Users bolt their grippers to this piece, at the end of a robot arm that is hosed down in food plants.

- Tool side: from ISO 9409-1-50-4-M6, four M6 threads on a 50 mm circle, a 31.5 H7 pilot and a 6 H7 pin hole.
- The tool's face lies 10 mm from the end face of the arm, which is the datum.
- Arm side: flat face 112 mm across with a 76 mm bore, eight M5 threads on a 92 mm circle, and a 5 mm dowel standing 4 mm out at 46 mm radius, 9.5° counterclockwise from a thread as seen from the tool. The tool's pin hole lies 61° further counterclockwise, in line with the arm's zero mark.
- Midway between those threads, on 96 mm, sit eight rubber plugs with 11 mm heads that stand 0.3 mm proud. They have to be pressed home and kept there.
- The bore must be watertight to IP67.
- Load: 20 kg centred 100 mm out, and 204 N m peak twist.
- Tools are changed often. Quantity: 800 yearly.

Frequent tool changes wear threads and scrape paint, and water follows, so the flange is stainless 304, turned from bar and blackened. Stainless screws can seize in stainless threads, so the tool's M6 screws need food-grade anti-seize paste at each change.

The diameter is 108 mm: enough to cover the plugs' heads, which reach 107 mm, and still within the 112 mm flat. Bolting the flange down presses them home.

Ten millimetres is thin for blind M6 threads. A solid spigot, 7 mm long, therefore fills the arm's bore. It centres the flange, carries the O-ring in a groove, and gives 17 mm of metal for the tool's threads, which are 9 mm deep and don't break through. Behind the 6 mm deep pilot 11 mm remains.

Eight M5 heads are sunk 6 mm, so nothing stands above the tool's face. The peak twist puts 204 / (8 × 0.046) = 550 N on each screw. The dowel makes sure that the flange goes back at the same angle.

CAD program (OpenSCAD, mm):

```openscad
// Tool flange.

$fn = 96;

eps = 0.01;

FLANGE_DISTANCE = 230;
LEAD = 0.6;  // lead-in chamfers
EDGE_BREAK = 0.4;
PLAY = 0.08;  // pilots, on the diameter, off the shaft
GROOVE_WIDTH = 2.8;
GROOVE_DEPTH = 1.55;
CLEAR = 5.5;  // M5, ISO 273
SINK = 9.5;
PITCH = 1;  // M6, ISO 261
DRILL_POINT = tan(20);
DOWEL = 5;  // pressed into one piece, sliding in the other
DOWEL_OUT = 4;
DOWEL_PLAY = 0.03;
RIM_BOLTS = 96;
CLIP_OFFSET = 16;
WRIST_DOWN = 96;
COLLAR_LENGTH = 124;
COLLAR_BORE = 38;
TOOL_FLANGE = 108;
TOOL_BOLTS = [92, 8];  // circle, count
TOOL_DOWEL = 9.5;  // the dowel's angle from a bolt
TOOL_CIRCLE = 50;  // ISO 9409-1-50-4-M6
TOOL_PILOT = 31.5;
TOOL_PIN = 6;
TOOL_THREAD = 6;

// How far the arm's M5 threads are turned from +x: 19.5° here.
clip_angle = asin(CLIP_OFFSET / (RIM_BOLTS / 2));

TOOL_THICK = FLANGE_DISTANCE - WRIST_DOWN - COLLAR_LENGTH;
TOOL_SPIGOT = 7;
TOOL_RECESS = 6;

TOOL_BACK = [
    [COLLAR_BORE - PLAY / 2 - LEAD, -TOOL_SPIGOT],
    [COLLAR_BORE - PLAY / 2, LEAD - TOOL_SPIGOT],
    [COLLAR_BORE - PLAY / 2, 0],
    [TOOL_FLANGE / 2 - EDGE_BREAK, 0],
    [TOOL_FLANGE / 2, EDGE_BREAK]
];
TOOL_FRONT = [
    [TOOL_FLANGE / 2, TOOL_THICK - 1],
    [TOOL_FLANGE / 2 - 1, TOOL_THICK]
];
TOOL_BORE = [
    [TOOL_PILOT / 2 + LEAD, TOOL_THICK],
    [TOOL_PILOT / 2, TOOL_THICK - LEAD],
    [TOOL_PILOT / 2, TOOL_THICK - TOOL_RECESS]
];

// A body of revolution about Z, with the groove under the spigot's shoulder.
module body() {
    rotate_extrude($fn = 288)
        difference() {
            polygon(concat(
                [[0, -TOOL_SPIGOT]], TOOL_BACK, TOOL_FRONT, TOOL_BORE,
                [[0, TOOL_THICK - TOOL_RECESS]]
            ));
            translate([COLLAR_BORE - GROOVE_DEPTH, -2 - GROOVE_WIDTH])
                square([GROOVE_DEPTH + 1, GROOVE_WIDTH]);
        }
}

// The holes go down from z = 0.
module blind_hole(d, depth) {
    rotate_extrude()
        polygon([
            [0, eps], [d / 2, eps], [d / 2, -depth],
            [0, -depth - d / 2 * DRILL_POINT]
        ]);
}

module tapped_hole(d, pitch, depth) {
    translate([0, 0, -depth])
        cylinder(d = d, h = depth + eps);
    // the tap drill goes three pitches deeper
    blind_hole(d - pitch, depth + 3 * pitch);
}

module counterbored_hole(d, depth, sink_d, sink_depth) {
    translate([0, 0, -depth - eps])
        cylinder(d = d, h = depth + 2 * eps);
    translate([0, 0, -sink_depth])
        cylinder(d = sink_d, h = sink_depth + eps);
}

module dowel_socket() {
    d = DOWEL + DOWEL_PLAY;
    blind_hole(d, DOWEL_OUT + 1);
    translate([0, 0, -LEAD])
        cylinder(r1 = d / 2, r2 = d / 2 + LEAD + eps, h = LEAD + eps);
}

difference() {
    body();

    for (k = [0 : TOOL_BOLTS[1] - 1])
        rotate(clip_angle + k * 360 / TOOL_BOLTS[1])
            translate([TOOL_BOLTS[0] / 2, 0, TOOL_THICK])
                counterbored_hole(CLEAR, TOOL_THICK, SINK, 6);

    for (k = [0 : 3])
        rotate(45 + k * 90)
            translate([TOOL_CIRCLE / 2, 0, TOOL_THICK])
                tapped_hole(TOOL_THREAD, PITCH, 9);

    translate([0, TOOL_CIRCLE / 2, TOOL_THICK])
        blind_hole(TOOL_PIN, 8);

    rotate(clip_angle + TOOL_DOWEL)
        translate([TOOL_BOLTS[0] / 2, 0, 0])
            rotate([180, 0, 0])
                dowel_socket();
}
```
